An ultrasonic sensor looks ahead from the right shoulder of a robotic mower. Design the housing that holds it there.

Datum: the middle of the sensor's hole, in the housing's front face; the sensor's own face stands 1.2 mm ahead of it. x points backward, y outward, z up.
- The sensor sits in a soft sleeve, which wants a 16.8 mm hole. The sleeve's flange lies on the outside, and its barb catches 3.6 mm behind.
- The shell's shoulder rises from about 15 mm below the sensor in front to a little above it 60 mm further back.
- The shell takes 2.9 mm screws from below at (31.5, 12.5) and (48.5, 8.5), with seats at z = -9.5, on the floors of cups 7.5 mm across. An 18 mm hole at (14.5, -2.5) passes the lead.
- The top cover's edge runs from y = -37 at the front to y = -8 at x = 64.
- Rain must not stand on it.
- Sun and branches; 20,000 a year.

The sensor must look straight ahead from a sloping shoulder, so the housing is a small hollow hood with an upright front. Its lower edge is cut to the shoulder's own shape with a gap of 0.4 mm, and it needs no floor, since the shell closes it.

The wall is about 2.4 mm. The sleeve's barb catches only at 3.6 mm, so in a plain wall the sleeve would have 1.2 mm of play. A pad 22 mm wide therefore thickens the front wall inward to 3.6 mm round the hole. It runs from the lower edge up to the roof, so that the core draws. The 16.8 mm hole goes through the front wall only.

In plan the hood is about 64 mm long and 45 mm wide, and it tapers toward the back, where the top cover's edge comes close. The top leans outward and forward, so rain runs off. Its edges are bevelled by 1.4 mm.

Two bosses of 6.5 mm hang from the roof to the seats. The screws enter from below and none shows.

It is injection moulded in ASA, which lasts in the sun. Only the sensor's hole needs a side core. A groove 0.5 mm deep sets off the sensor's face.

The model, in FreeCAD:

```python
"""Right pod. The origin is the mower's, on the floor under the middle of the rear axle; the brief's datum lies at (-355.5, 148.5, 200.5), and the axes point the same way."""

import math
import FreeCAD as App
import Part
from FreeCAD import Vector

THIN_WALL = 2.4
FINE_DRAFT = 0.6
SMALL_BOSS_D = 6.5
SMALL_PILOT_D = 2.3
SKIRT_Z = 52
DECK_X0, DECK_STEP, DECK_CROWN = -480, 40, 26  # the crown is the drop at 200 from the middle
DECK_Z = (134, 166, 191, 208, 221, 229, 235, 239, 241, 243, 245, 246, 247, 246, 243, 238, 231, 222)
SEAM_GAP = 0.4
# The rows of the shell's side wall between the two creases on either side of the pod
SHELL_ROWS = (
    ((-419, 154), (-417, 153, 74), (-407, 145, 82), (-397, 137, 156), (-391, 131, 171), (-385, 97)),
    ((-396, 183), (-394, 182, 73), (-385, 170, 82), (-377, 163, 159), (-371, 155, 174), (-366, 108)),
    ((-361, 214), (-360, 213, 73), (-355, 200, 81), (-348, 192, 162), (-344, 181, 179), (-342, 119)),
    ((-330, 226), (-330, 224, 76), (-328, 213, 82), (-322, 205, 164), (-320, 191, 184), (-320, 129)),
    ((-290, 227), (-290, 223, 83), (-290, 216, 88), (-286, 209, 167), (-285, 194, 191), (-281, 145)),
    ((-235, 227), (-235, 221, 96), (-235, 216, 100), (-235, 210, 170), (-240, 192, 202), (-240, 160)),
    ((-182, 226), (-182, 218, 108), (-182, 214, 112), (-183, 208, 174), (-198, 187, 212), (-202, 170)),
    ((-151, 217), (-153, 210, 111), (-154, 206, 115), (-158, 200, 175), (-177, 183, 214), (-180, 173)),
    ((-131, 184), (-133, 182, 110), (-134, 180, 114), (-139, 178, 172), (-160, 176, 214), (-162, 175)),
)
POD_PLAN = ((-355, 130, 3), (-355, 167, 3), (-316, 175, 6), (-294, 166, 6), (-291, 148, 4))
POD_TOP, POD_LEAN = 217, (-0.07, 0.14, 1)
POD_SCREWS, POD_SEAT_Z = ((-324, 161), (-307, 157)), 191
SONAR_Y, SONAR_Z, SONAR_D = 148.5, 200.5, 14
SLEEVE_GRIP = 3.6  # from the sleeve's flange to its barb


def oblong(x0, x1, y0, y1, r=0):
    return [(x0, y0, r), (x1, y0, r), (x1, y1, r), (x0, y1, r)]


def slope(height, draft):
    return abs(height) * math.tan(math.radians(draft))


def outline(corners, z=0, grow=0):
    """A closed wire through the corners (x, y, radius) of a convex outline, grown outward all round."""
    spots = [Vector(x, y, z) for x, y, r in corners]
    hand = math.copysign(1, sum(a.x * b.y - a.y * b.x for a, b in zip(spots, spots[1:] + spots[:1])))
    turns = []
    for k, spot in enumerate(spots):
        a = (spot - spots[k - 1]).normalize()
        b = (spots[(k + 1) % len(spots)] - spot).normalize()
        tip = spot + (a + b).cross(Vector(0, 0, hand)) * (grow / (1 + a.dot(b)))
        r = corners[k][2]
        if not r:
            turns.append((tip,))
            continue
        r, half = max(r + grow, 0.4), math.acos(a.dot(b)) / 2
        reach = r * math.tan(half)
        middle = tip + (b - a).normalize() * (r * (1 / math.cos(half) - 1))
        turns.append((tip - a * reach, middle, tip + b * reach))
    edges = []
    for turn, after in zip(turns, turns[1:] + turns[:1]):
        if len(turn) > 1:
            edges.append(Part.Arc(*turn).toShape())
        edges.append(Part.LineSegment(turn[-1], after[0]).toShape())
    return Part.Wire(edges)


def stack(corners, *levels):
    """A solid of one outline through levels (z, grow)."""
    return Part.makeLoft([outline(corners, z, grow) for z, grow in levels], True, True)


def cone(x, y, z0, z1, d0, d1):
    return Part.makeCone(d0 / 2, d1 / 2, abs(z1 - z0), Vector(x, y, z0), Vector(0, 0, z1 - z0))


def boss(x, y, root, tip, d, draft=FINE_DRAFT):
    """A drafted post, d across at its tip."""
    return cone(x, y, root, tip, d + 2 * slope(tip - root, draft), d)


def pilot(x, y, mouth, floor, d):
    """The drafted hole of a thread-forming screw."""
    return cone(x, y, mouth, floor, d + 0.06, d + 0.06 - 2 * slope(floor - mouth, FINE_DRAFT))


def deck_z(x, y):
    """Height of the shell's crowned deck, on which the top cover stands."""
    k, part = divmod((x - DECK_X0) / DECK_STEP, 1)
    k = int(k)
    return DECK_Z[k] * (1 - part) + DECK_Z[k + 1] * part - DECK_CROWN * (y / 200) ** 2


def shell_shoulder():
    """The room under the shoulder of the shell's side wall, on which the pod sits."""
    rows = []
    for foot, *middle, (x, y) in SHELL_ROWS:
        rows.append([
            Vector(*foot, SKIRT_Z - 6),
            *[Vector(*p) for p in middle],
            Vector(x, y, deck_z(x, y) - 2),
            Vector(x - (x + 150) * 0.012, y * 0.988, 270),
        ])
    knots = [0.0]
    for a, b in zip(rows, rows[1:]):
        knots.append(knots[-1] + sum((q - p).Length for p, q in zip(a, b)) ** 0.8)
    rails = []
    for k in (4, 5):
        curve = Part.BSplineCurve()
        curve.interpolate(Points=[row[k] for row in rows], Parameters=[knot / knots[-1] for knot in knots])
        rails.append(curve.toShape())
    return Part.makeRuledSurface(*rails).extrude(Vector(0, 0, -100))


def pod_body(wall=0):
    """A pod as a solid that runs on down into the shell; its top leans outward and forward."""
    body = stack(POD_PLAN, (165 - wall, 1.6 - wall), (235, -0.6 - wall))
    above = Part.makeCylinder(150, 60, Vector(*POD_PLAN[0][:2], POD_TOP - wall), Vector(*POD_LEAN))
    body = body.cut(above).Solids[0]
    if wall < 1:
        top = max(body.Faces, key=lambda face: face.CenterOfMass.z)
        body = body.makeChamfer(1.4, top.Edges)
    return body


def ceiling(x, y):
    """Height of the room's roof over a spot."""
    x0, y0 = POD_PLAN[0][:2]
    return POD_TOP - THIN_WALL - (POD_LEAN[0] * (x - x0) + POD_LEAN[1] * (y - y0)) / POD_LEAN[2]


def make_right_pod():
    x0, room = POD_PLAN[0][0], pod_body(THIN_WALL)
    pod = pod_body()
    # A pad behind the front wall fills the sleeve's grip; it leans with the wall and runs up to the roof, so that the core draws
    pad = stack(oblong(x0 - 5, x0 - 0.5 + SLEEVE_GRIP, SONAR_Y - 11, SONAR_Y + 11), (SONAR_Z - 40, -1.25), (SONAR_Z + 40, 1.25))
    pod = pod.cut(room.cut(pad))
    pod = pod.cut(shell_shoulder().translated(Vector(0, 0, SEAM_GAP)))
    pod = pod.cut(Part.makeCylinder((SONAR_D + 2.8) / 2, 8, Vector(x0 - 3, SONAR_Y, SONAR_Z), Vector(1, 0, 0)))
    # The seam that sets off the sensor's face
    seam = stack(oblong(x0 + 9, x0 + 9.8, 120, 180), (170, 0), (225, 0.6))
    pod = pod.cut(seam.cut(pod_body(0.5)))
    pod = pod.multiFuse([boss(x, y, ceiling(x, y) + 1.2, POD_SEAT_Z, SMALL_BOSS_D) for x, y in POD_SCREWS]).removeSplitter()
    for x, y in POD_SCREWS:
        pod = pod.cut(pilot(x, y, POD_SEAT_Z, ceiling(x, y) - 0.5, SMALL_PILOT_D))
    return pod


result = make_right_pod()
Part.show(result)
```
